Seal the lid of a motor controller's box on a drone arm, to IP65.

- The lid is a flat aluminium plate, 117 × 61 mm, with 5 mm corner radii.
- The box's wall follows the lid's edge and is 2.8 mm thick. Its top lies 1 mm below the lid.
- Screw bosses inside the box hold the lid at that height. They leave a strip 3 mm wide free along the edge.
- Six small screws hold the lid, so the force on the seal must stay low.
- The lid is fixed under the motor first, and both are lowered onto the box as one unit. The seal must not drop off meanwhile.
- Rain, dust and a daily hose-down; the lid gets warm.
- 18,000 a year.

The space is a flat frame of constant height, so the seal can be cut from sheet on a steel-rule die, with no mould.

Closed-cell foam needs little force, which suits six small screws and a thin lid. The sheet is 1.5 mm thick. In the 1 mm gap it is squeezed by a third, and the bosses keep anyone from crushing it further.

The frame is 117 × 61 mm outside, with the lid's own 5 mm corners, and 3 mm wide all round. That fills the free strip and covers the 2.8 mm wall. The inner corners are 4 mm.

Such a narrow frame is floppy and would slip while the lid is lowered. The sheet is therefore self-adhesive, and the frame is stuck to the lid beforehand.

The frame seals only the lid's edge. All six screws pass through the lid inside it, and water can creep along them and over the bosses into the box, so the frame alone misses IP65. Each boss therefore gets a 1 mm bead of neutral-curing silicone sealant on its top, right round the screw hole, just before the lid is lowered. The screws are tightened before the silicone skins over, and the beads are renewed whenever the lid has been off. The program draws the foam frame; a comment there names the adhesive and the beads.

CAD program (OpenSCAD, mm):

```openscad
// Lid gasket.

$fn = 96;

BOX_BACK = -75;
BOX_FRONT = 42;
BOX_HALF = 30.5;
LID_ROUND = 5;
LID_SEAL_W = 3;
LID_SEAL_T = 1.5;

BOX_MIDDLE = (BOX_BACK + BOX_FRONT) / 2;
BOX_LENGTH = BOX_FRONT - BOX_BACK;

module rounded_rectangle(length, width, radius) {
    offset(r = radius)
        square([length - 2 * radius, width - 2 * radius], center = true);
}

// Self-adhesive, and stuck to the lid; a bead of silicone on each screw boss seals round its hole
translate([BOX_MIDDLE, 0, 0])
    linear_extrude(LID_SEAL_T)
        difference() {
            rounded_rectangle(BOX_LENGTH, 2 * BOX_HALF, LID_ROUND);
            rounded_rectangle(BOX_LENGTH - 2 * LID_SEAL_W, 2 * (BOX_HALF - LID_SEAL_W), LID_ROUND - 1);
        }
```
